On the right side of a mobile robot, one upright member joins the floor plate to the deck and holds the tops of the drive wheel's two guide rods. With the origin on the floor midway between the wheels and the right side at −x, the floor plate's top is at z 39.76. The rods end at z 187 at (−112, ±74), with M6 screws from above. An M8 deck post stands at (−106, 156), z 190, and presses with up to 450 N; an electronics tray lies at the same height, with M4 screws at (−123, −46) and (−123, 120). The wheel's carrier has its inboard face at x −94 and moves 7 mm up and 10 mm down, with an 8.5 mm cable at y 0, z 85 and two screw heads 8.5 mm across at y ±36, standing 5 mm inboard. A front bulkhead ends at y −148, and a caster bracket meets the part at y 212. A 22 mm panel socket sits at y 122, z 146. Make 400 a year.

Everything at the top lies outboard of the wall line, so the natural shape is an upright web with one flange turned outward. I cut it from 3.04 mm S355 with a single bend. The web stands at x −88 and runs from the bulkhead to the caster bracket, tying both ends of the chassis together. The flange reaches x −132, far enough to surround the rod and tray screws.

The post is the worst load: 450 N at 15 mm from the web gives 6.8 N·m, which on a 40 mm strip of flange is about 110 MPa. S355 carries that without a gusset.

The carrier's screw heads would strike the web as the wheel moves. A 92 × 52 mm window clears them over the whole travel and lets the motor cable through. The web drops to z 96 behind the flange and slopes down to the same height ahead of it. Two tabs locate it for welding, and a 22.5 mm hole takes the socket.

CAD program (CadQuery, mm):

```python
"""Mirrored side frame. The right one also takes the socket for the rear shell."""

import math
import cadquery as cq

CLEAR = {3: 3.4, 4: 4.5, 5: 5.5, 6: 6.6, 8: 9}  # clearance holes
CLINCH = {4: 5.4, 5: 6.4, 6: 8.7}  # holes for self-clinching nuts
PLATE, PLATE_R = 3.04, 4
FLOOR_T = 4.76
BUMPER_Z = 35
PANEL_HOLE = 22.5  # IEC 60947-5-1 mounting hole
FLOOR_Z = BUMPER_Z
FLOOR_TOP = FLOOR_Z + FLOOR_T
CASTER_H = 100
REAR_CASTERS = [(-147, 235), (147, 235)]
REAR_TURN = 55
BRIDGE_TOP = CASTER_H + PLATE
BRIDGE_Y = 148
BRACKET_HALF = 59
FRAME_X, FRAME_FLANGE_X, FRAME_FRONT, FRAME_BACK, FRAME_WINDOW = 88, 132, -88, 170, (92, 52)
FRAME_TAIL = REAR_CASTERS[1][1] - (BRACKET_HALF - (REAR_CASTERS[1][0] - FRAME_X - PLATE) * math.sin(math.radians(REAR_TURN))) / math.cos(math.radians(REAR_TURN))  # where it meets the caster's bracket
TAB = 20
TAB_DEPTH = 4
FRAME_TABS = (-115, 140)
REAR_POSTS = [(-106, 156), (106, 156)]
POST_L = 150
SHORT_POST_L = 63
DECK_Z = BRIDGE_TOP + POST_L
FRAME_TOP = DECK_Z - SHORT_POST_L
TYRE_D = 170
AXLE_Z = TYRE_D / 2
ROD_Y = 74
CARRIER_X = 112
TRAY_SCREW_X = 123
TRAY_SCREW_YS = (-46, 120)
SOCKET_AT = (122, 146)

BUFFERS = [(CARRIER_X, 0), (-CARRIER_X, 0)]
CARRIER_BORES = [(0, -ROD_Y), (0, ROD_Y)]
RODS = [(x, y) for x, _ in BUFFERS for _, y in CARRIER_BORES]
TRAY_SCREWS = [(x, y) for x in (TRAY_SCREW_X, -TRAY_SCREW_X) for y in TRAY_SCREW_YS]


def tabs(places):
    """Under the lower edge of a plate that stands on the floor plate."""
    return (
        cq.Workplane("YZ", origin=(FRAME_X, 0, 0))
        .pushPoints([(at, FLOOR_TOP - TAB_DEPTH / 2) for at in places])
        .rect(TAB, TAB_DEPTH)
        .extrude(PLATE)
        .edges("|X and <Z")
        .chamfer(1)
    )


def make_side_frame():
    """The left web along the floor plate, from the front bridge to the rear caster's bracket; its flange carries the board tray and a deck post, and holds the rods and springs."""
    low, shoulder = CASTER_H - PLATE_R, FRAME_TOP - 25
    bend = PLATE_R + PLATE
    angle = (
        cq.Workplane("XZ", origin=(0, FRAME_BACK, 0))
        .moveTo(FRAME_FLANGE_X, FRAME_TOP)
        .lineTo(FRAME_X + bend, FRAME_TOP)
        .tangentArcPoint((FRAME_X, FRAME_TOP - bend), relative=False)
        .lineTo(FRAME_X, FLOOR_TOP)
        .lineTo(FRAME_X + PLATE, FLOOR_TOP)
        .lineTo(FRAME_X + PLATE, FRAME_TOP - bend)
        .tangentArcPoint((FRAME_X + bend, FRAME_TOP - PLATE), relative=False)
        .lineTo(FRAME_FLANGE_X, FRAME_TOP - PLATE)
        .close()
        .extrude(FRAME_BACK - FRAME_FRONT)
        .edges("|Z and >X")
        .fillet(6)
    )
    web = (
        cq.Workplane("YZ", origin=(FRAME_X, 0, 0))
        .polyline([(-BRIDGE_Y, FLOOR_TOP), (FRAME_TAIL, FLOOR_TOP), (FRAME_TAIL, low), (FRAME_BACK, low), (FRAME_BACK, shoulder), (FRAME_FRONT, shoulder), (-BRIDGE_Y, low)])
        .close()
        .extrude(PLATE)
    )
    window = (
        cq.Workplane("YZ", origin=(0, 0, AXLE_Z))
        .rect(*FRAME_WINDOW)
        .extrude(FRAME_FLANGE_X)
        .edges("|X")
        .fillet(10)
    )
    return (
        angle.union(web)
        .union(tabs(FRAME_TABS))
        .cut(window)
        .copyWorkplane(cq.Workplane("XY", origin=(0, 0, FRAME_TOP)))
        .pushPoints(RODS[:2])
        .hole(CLEAR[6])
        .pushPoints(REAR_POSTS[1:])
        .hole(CLEAR[8])
        .pushPoints(TRAY_SCREWS[:2])
        .hole(CLINCH[4])
    )


socket = cq.Workplane("YZ").pushPoints([SOCKET_AT]).circle(PANEL_HOLE / 2).extrude(-FRAME_FLANGE_X)

result = make_side_frame().mirror("YZ").cut(socket)
```
